Design the side walls of a cover for an upright servo motor on a robot's turret. A flat top will be welded on. Datum: motor axis at its seat; x forward, y left, z up, mm.

- Motor: 174 square up to z 235, with a 96 mm encoder cap up to z 283.
- Its front pads, at x 90, have M8 threads at (y −20, z 45) and (y 20, z 219).
- A post on the turret has an M8 thread facing right, at x −105, y −23, z 40.
- Plugs stand behind the motor and reach x −155 at z 190. Their cables leave to the left.
- The turret's own wall is 169 to the left, so that side may stay open.
- Keep off swarf, splash and knocks; the cover must come off without disturbing the cables.
- 1,200 a year, without money for press tools.

With no press tools allowed, the walls are one strip of 2 mm DC01 sheet, laser cut and folded four times. Being one piece, it needs no upright seams.

The strip follows what it covers. Its front wall lies directly on the motor's pads, and the right wall passes the motor with under 4 mm to spare. Behind the motor the strip steps in to y −24, where it meets the post, and runs back to x −205. That makes a bay with about 50 mm behind the plugs for cables to bend.

The left side is open, so the cover draws off to the right and the cables stay plugged in.

It is 265 high, from z 27 to z 292, which leaves 9 mm over the encoder cap. Three 9 mm holes take the M8 screws, two into the motor and one into the post. The rear wall has a notch at its lower free corner. Paint follows the welding of the top.

The part in CadQuery (millimetres):

```python
"""J1 cover, drawn from the turret's origin: the brief's datum, the motor axis at its seat, lies at (-44.9, -211.3, 418). The axes point the same way."""

import math
import cadquery as cq

CLEAR = {8: 9}
J1_MODULE, J1_TEETH = 3, (24, 120)
J1_CENTRES, J1_MOTOR_ANGLE, J1_MOTOR_Z = J1_MODULE * sum(J1_TEETH) / 2, 258, 418
SHEET, BEND_R = 2, 2  # motor covers


def polar(r, angle, about=(0, 0)):
    return about[0] + r * math.cos(math.radians(angle)), about[1] + r * math.sin(math.radians(angle))


J1_MOTOR = polar(J1_CENTRES, J1_MOTOR_ANGLE)
COVER_POST = (-150, -234, 458)
J1_COVER_Z = (445, 710)
J1_COVER_SCREWS = [(J1_MOTOR[1] + y, J1_MOTOR_Z + z) for y, z in ((-20, 45), (20, 219))]

# the two sides of the folded sheet; the third number is the bend radius at that corner
OUTER_R = BEND_R + SHEET
INSIDE = [
    (-249, -100, 0),
    (-249, -234, BEND_R),
    (-135, -234, OUTER_R),
    (-135, -302, BEND_R),
    (J1_MOTOR[0] + 90, -302, BEND_R),
    (J1_MOTOR[0] + 90, -125, 0),
]
OUTSIDE = [
    (-251, -100, 0),
    (-251, -236, OUTER_R),
    (-137, -236, BEND_R),
    (-137, -304, OUTER_R),
    (J1_MOTOR[0] + 92, -304, OUTER_R),
    (J1_MOTOR[0] + 92, -125, 0),
]
corners = INSIDE + OUTSIDE[::-1]

cover = (
    cq.Workplane("XY", origin=(0, 0, J1_COVER_Z[0]))
    .polyline([(x, y) for x, y, _ in corners])
    .close()
    .extrude(J1_COVER_Z[1] - J1_COVER_Z[0])
)
for x, y, r in corners:
    if r:
        middle = (x, y, sum(J1_COVER_Z) / 2)
        cover = cover.edges(cq.selectors.NearestToPointSelector(middle)).fillet(r)

# notch in the lower corner of the free edge
cover = cover.cut(cq.Workplane("XY").box(20, 50, 105, centered=False).translate((-260, -140, 400)))

# screw holes
cover = (
    cover.copyWorkplane(cq.Workplane("XZ", origin=(0, COVER_POST[1] - SHEET, 0)))
    .pushPoints([(COVER_POST[0], COVER_POST[2])])
    .hole(CLEAR[8], SHEET)
)
cover = (
    cover.copyWorkplane(cq.Workplane("YZ", origin=(J1_MOTOR[0] + 92, 0, 0)))
    .pushPoints(J1_COVER_SCREWS)
    .hole(CLEAR[8], SHEET)
)

result = cover
```
